- Seals the flat metal lid of an electronics box on a drone against rain and hosing.
- Datum: box centre. The plastic tub's rim is 163 x 73 mm outside with 6.5 mm corners, and 2 mm wide.
- Hard stops hold the lid 2 mm above the rim.
- Four screw posts, 7.1 mm in diameter, stand outside the rim at (±46, ±42).
- The lid is opened for repairs, and the seal should come away with it.
- 800 a year.

The stops fix the gap at 2 mm, so a 3 mm closed-cell EPDM foam is squeezed by a third however hard the screws are turned. Foam closes on a moulded rim that isn't quite flat, and needs little force from four small screws.

The ring is 3.4 mm wide, 0.7 mm more than the rim on each side, so it still covers the rim if it is stuck on slightly off centre. That makes it 164.4 x 74.4 mm outside and leaves 1.2 mm to the screw posts.

It is die-cut from self-adhesive sheet in one closed piece, with no joint to leak, and sticks to the lid.

The part in CadQuery (millimetres):

```python
"""Box gasket."""

import cadquery as cq

SEAL_T = 3
SEAL_W = 3.4
BOARD = (156, 66)
BOARD_CORNER = 3
TUB_WALL = 2
BOX_SEAL = TUB_WALL + 1.5 + (SEAL_W - TUB_WALL) / 2  # from the board's edge to the seal's outer edge


def pad(margin):
    """A pad of the seal's thickness, larger than the board by a margin all round."""
    return (
        cq.Workplane("XY")
        .rect(BOARD[0] + 2 * margin, BOARD[1] + 2 * margin)
        .extrude(SEAL_T)
        .edges("|Z")
        .fillet(BOARD_CORNER + margin)
    )


gasket = pad(BOX_SEAL).cut(pad(BOX_SEAL - SEAL_W))

result = gasket
```
